- Sets and then fixes the distance between a laser and a fibre stub, to peak power.
- In front: a steel spigot 3.47 mm across and 1.45 long, standing out of a 4.9 shoulder. The stub's 2.8 rim projects 0.2 past its end.
- Behind: the flat steel face of the laser's holder, 5.4 across, nominally 2.15 from the shoulder. It must be adjustable by 0.3 either way, and sideways by at least 0.3.
- Both joints are made by laser, with the light on, and must not shift afterwards.
- The frame's pocket around it is 6.3 across.
- 0 to 70 °C. We need 200,000 a year.

Two joints in two directions need a collar that slides along one part and across the other. It is stainless 304, which welds to its neighbours, turned from bar with the bore and the rear face in one chucking so that they are square.

The bore is 3.5 on the 3.47 spigot. At 1.8 long, the sleeve stands 0.35 off the shoulder, so it can move 0.3 forward without touching. Moved 0.3 back, it still overlaps the spigot by 0.8.

The front is a skirt with a 0.35 wall, thin enough to weld through into the spigot. The rear is a foot, 4.6 across and 0.5 thick, welded round its edge. On the 5.4 face it can slide 0.4 to any side before it overhangs.

The model, in CadQuery:

```python
"""Focus sleeve."""

import cadquery as cq

FOCUS_BORE = 3.5
FOCUS_L = 1.8
FOCUS_D, FOOT_D, FOOT_T = FOCUS_BORE + 0.7, 4.6, 0.5  # it is welded through its thin skirt, then round its foot


def turned(*profile):
    """A solid of revolution about y from its corners, each (diameter, y)."""
    return (
        cq.Workplane("XY")
        .polyline([(d / 2, y) for d, y in profile])
        .close()
        .revolve(360, (0, 0, 0), (0, 1, 0))
    )


result = turned((FOCUS_BORE, 0), (FOCUS_D, 0), (FOCUS_D, FOCUS_L - FOOT_T), (FOOT_D, FOCUS_L - FOOT_T), (FOOT_D, FOCUS_L), (FOCUS_BORE, FOCUS_L))
```
